Two corners of the satellite's base both bear on the dispenser and push the craft away, by a bought M4 spring plunger, 15 mm long, that gives up to 7 N. Its axis lies 4.25 mm inside both outer rail faces and 3.05 mm from the walls' inner faces. Counting from the outer face of the 1.5 mm base plate, the bearing end lies 6.75 mm out, level with the plunger's case, and must be hard anodised and at least 6.5 mm square. The plate's corner is cut away to 8.7 mm from the rail faces. The nearest hole in it, countersunk 5.5 mm wide for M3 from outside, is 11.7 mm inward along the diagonal. A circuit board inside begins 12.75 mm from the axis, measured square to the walls. Launch loads each corner with 113 N. Six a year.

The plunger takes the middle of the foot, so no screw can hold it there. I put the fastening on a lug instead. It is 4 mm thick, lies against the plate's inner face and runs down the diagonal to an M3 thread at 11.7 mm. The cone of the screw's head ends 1.25 mm deep, inside the 1.5 mm plate. A small countersink in the thread's mouth leads the screw in and keeps the thread's raised edge off the plate.

The lug's far end has a 4 mm radius and reaches 12.25 mm from the axis, half a millimetre short of the board. Its near end is rounded to 2.8 mm, which clears the walls by 0.25 mm.

The body is 8.5 mm square and fills the open corner down to the rail, so the rail takes the 113 N. The M4 thread runs through all 12.25 mm and leaves at least 0.8 mm of metal. I mill it from 6061-T6 for hard anodising, with both threads cut in the set-up that forms the lug.

The model, in CadQuery:

```python
"""Plunger foot."""

from math import sqrt
import cadquery as cq

SIDE = 100
LENGTH = 113.5
RAIL = 8.5
HALF = SIDE / 2
FOOT_AT = HALF - RAIL / 2
FOOT_HIGH = (LENGTH - SIDE) / 2
CORNER_AT = 37.5
HEAD_ROOM = 0.6  # the countersink in the M3 thread's mouth is this much wider than the thread
PLATE = 1.5
FOOT_R = 1.2
FOOT_CHAMFER = 0.5
LUG, LUG_R, LUG_NOSE_R = 4, 4, 2.8
LUG_SCREW = (FOOT_AT - CORNER_AT) * sqrt(2)
PLUNGER = 4


def lug():
    """A taut line round two circles; the lug lies along -x, on the plate's diagonal."""
    nx = (LUG_R - LUG_NOSE_R) / LUG_SCREW
    ny = sqrt(1 - nx**2)
    return (
        cq.Workplane("XY", origin=(0, 0, PLATE))
        .moveTo(LUG_NOSE_R * nx, LUG_NOSE_R * ny)
        .threePointArc((LUG_NOSE_R, 0), (LUG_NOSE_R * nx, -LUG_NOSE_R * ny))
        .lineTo(-LUG_SCREW + LUG_R * nx, -LUG_R * ny)
        .threePointArc((-LUG_SCREW - LUG_R, 0), (-LUG_SCREW + LUG_R * nx, LUG_R * ny))
        .close()
        .extrude(LUG)
    )


def lugged_foot():
    """Fills an open corner of the base plate and is screwed from outside through its lug; z points into the cube."""
    block = (
        cq.Workplane("XY", origin=(0, 0, -FOOT_HIGH))
        .rect(RAIL, RAIL)
        .extrude(FOOT_HIGH + PLATE)
        .edges("|Z")
        .fillet(FOOT_R)
        .faces("<Z")
        .chamfer(FOOT_CHAMFER)
        .rotate((0, 0, 0), (0, 0, 1), 45)
    )
    outside = cq.Plane(origin=(0, 0, PLATE), xDir=(1, 0, 0), normal=(0, 0, -1))
    return (
        block.union(lug())
        .copyWorkplane(cq.Workplane(outside))
        .pushPoints([(-LUG_SCREW, 0)])
        .cskHole(3, 3 + HEAD_ROOM, 90, depth=LUG)  # M3
    )


foot = lugged_foot().faces(">Z").workplane(origin=(0, 0, 0)).hole(PLUNGER)  # M4

result = foot
```
